Linemen open a control panel with 120 V on its rear circuit board. Design what covers that board; 2,000 a year.

Datum: the panel's lower left corner seen from the front, with depth from the back of its face sheet.

- M3 studs at x 17.2 and 220.8, y 12, 184.5 and 360.
- Board: x 25 to 213, y 3 to 329.
- Five rubber mounts on the board, tapped M3, end at depth 73.1: x,y 31,33 207,33 76,289 162,289 114,20.
- Terminal plugs leave to the right: y 42 to 158, depth 48 to 64.
- A 12 mm harness leaves to the right at y 88, depth 29.6.
- The latch fills x 6 to 20.2, y 195.5 to 215; the cover must pass it.
- A fuse between the board and the face sheet, at x 176, y 16, is changed from below.
- The panel's right flange starts at x 226.5, its top flange at y 386.5. Hinge screws stand in from the right flange to x 224.1.

The panel swings about x 230.9, depth 0; stay within 225 mm of that axis. About 5 W must leave by air, which is damp.

A channel folded from 1.5 mm DC01, yellow zinc plated, covers the board without a mould or corner joints. Its ends, closed by pierced guards, let warm air rise through it.

It is 194 mm wide outside, which clears the board by 1.5 mm at each side, and 74.6 mm deep, so its back meets the mounts. With 3 mm outside bend radii, the far corner sweeps 221 mm about the hinge. The channel is wider than it is deep, which leaves room to fold the second wall. It is 378 mm long, 8.5 mm short of the top flange.

Rims 7.5 mm wide lie on the face sheet. Their six 3.6 mm slots are open outwards, so the folded width may vary. The back has five 3.4 mm holes for the mounts and four for the end guards' screws.

The right wall has a 130 x 22 mm slot for the plugs and a 15 mm notch, open at the rim, so the cover drops over the fitted harness. A 26 mm gap in the left rim lets the cover pass the latch.

The cover must keep fingers off the 120 V, and the board starts 3 mm inside the lower end. The lower edge is therefore straight: notches 24 mm deep would bare 21 mm of the board. The slot, centred on y 100, ends 7 mm past the plugs at each side, so its round ends clear their corners; a 152 mm slot would run 16 and 20 mm past them, room for a 12 mm finger.

A guard of the cover's own plated sheet, 186 x 72 mm, closes each end, inside the channel; the lower one clears the board by 1.5 mm. With 11 rows of 30 holes, 4 mm across at 6 mm pitch, 31% of it stays open for the air. A 12 mm foot, folded inward along the cover's back, carries two M3 clinch nuts for M3 x 5 screws from behind, 120 mm apart and 7 mm in from the cover's end. The lower guard comes off for the fuse, with the supply dead. The upper one is screwed in before the cover goes on, because the top flange then stands in its way.

The guards are pieces of their own, still to be drawn to these sizes. Without them the ends admit a hand, so the cover must not go into service until both are fitted.

The designer of the edging strips is asked to leave out the lower edge's, where the guard's foot lies, and to cut the slot's 44 mm shorter.

The model, in CadQuery, is of the cover alone, with the holes for the guards' screws:

```python
"""Cover. x and y run from the panel's lower left corner; z runs forward, with the back of the face sheet at FACE_Z, 77.8."""

import cadquery as cq

SHEET = 1.5
BEND_R = 1.5
PCB = 1.6
BEND_OUT = BEND_R + SHEET
M3_CLEAR = 3.4
PAN_HEADS = {3: (5.6, 2.4), 4: (8, 3.1)}  # ISO 7045: across, high
LOCK3 = (3.1, 6.2, 0.8)
SPACER_L, PILLAR_L, STANDOFF_L = 8, 45, 20
COVER_Z = PAN_HEADS[3][1] + LOCK3[2]
POWER_Z = COVER_Z + SHEET + SPACER_L
POWER_TOP = POWER_Z + PCB
PANEL_TOP = POWER_TOP + PILLAR_L
PANEL_Z = PANEL_TOP - PCB
FACE_TOP = PANEL_TOP + STANDOFF_L
FACE_Z = FACE_TOP - SHEET
THUMB = (12, 207)
COVER_X, COVER_W, COVER_L = 119, 194, 378
WALL_X, COVER_H = COVER_X + COVER_W / 2, FACE_Z - COVER_Z
RIM_W = 7.5
STUD_SLOT = (9.4, 3.6)
STUD_YS = (12, 184.5, 360)
FERRULE_GAP = (26, 20, 3)
SLOT_Y, SLOT_Z, SLOT_L, SLOT_H = 100, 22, 130, 22  # ends 7 past the plugs: no room for a finger
GUARD_SCREWS = [(COVER_X + s * 60, y) for y in (7, COVER_L - 7) for s in (-1, 1)]  # two hold each end guard, a separate piece
MOUNTS = [*[(COVER_X + s * out, y) for out, y in ((88, 33), (43, 289)) for s in (-1, 1)], (114, 20)]
CABLE_Y = 88
CABLE_NOTCH = 15
CLAMP_D = 10.5
CLAMP_T = 1.2
CLAMP_RISE = 3
CABLE_Z = PANEL_Z - CLAMP_RISE - CLAMP_T - CLAMP_D / 2  # in its shrink sleeve the bundle passes 3 below the side flange


def wall_cuts():
    """Cable notch and terminal slot of the cover's hinge side, in y and z."""
    return (
        cq.Workplane("YZ", origin=(WALL_X, 0, 0))
        .moveTo(CABLE_Y, FACE_Z)
        .slot2D(2 * (FACE_Z - CABLE_Z) + CABLE_NOTCH, CABLE_NOTCH, 90)
        .moveTo(SLOT_Y, SLOT_Z)
        .slot2D(SLOT_L, SLOT_H)
        .extrude(RIM_W, both=True)
    )


half = COVER_W / 2
cover = (
    cq.Workplane("XZ", origin=(COVER_X, 0, COVER_Z))
    .moveTo(0, 0)
    .hLineTo(half - BEND_OUT)
    .tangentArcPoint((BEND_OUT, BEND_OUT))
    .vLineTo(COVER_H - SHEET - BEND_R)
    .tangentArcPoint((BEND_R, BEND_R))
    .hLineTo(half + RIM_W)
    .vLineTo(COVER_H)
    .hLineTo(half - SHEET + BEND_OUT)
    .tangentArcPoint((-BEND_OUT, -BEND_OUT))
    .vLineTo(SHEET + BEND_R)
    .tangentArcPoint((-BEND_R, -BEND_R))
    .hLineTo(0)
    .mirrorY()
    .extrude(-COVER_L)
)

back_holes = cq.Workplane("XY").pushPoints([*MOUNTS, *GUARD_SCREWS]).circle(M3_CLEAR / 2).extrude(COVER_Z + SHEET)

gap_l, gap_h, gap_r = FERRULE_GAP
ferrule_gap = (
    cq.Workplane("YZ", origin=(WALL_X - COVER_W, 0, 0))
    .moveTo(THUMB[1], FACE_Z)
    .rect(gap_l, gap_h)
    .extrude(RIM_W, both=True)
    .edges("|X")
    .fillet(gap_r)
)

stud_slots = (
    cq.Workplane("XY", origin=(0, 0, FACE_Z))
    .pushPoints([(COVER_X + s * (half + RIM_W), y) for y in STUD_YS for s in (-1, 1)])
    .slot2D(*STUD_SLOT)
    .extrude(-SHEET)
)

result = cover.cut(back_holes).cut(wall_cuts()).cut(ferrule_gap).cut(stud_slots)
```
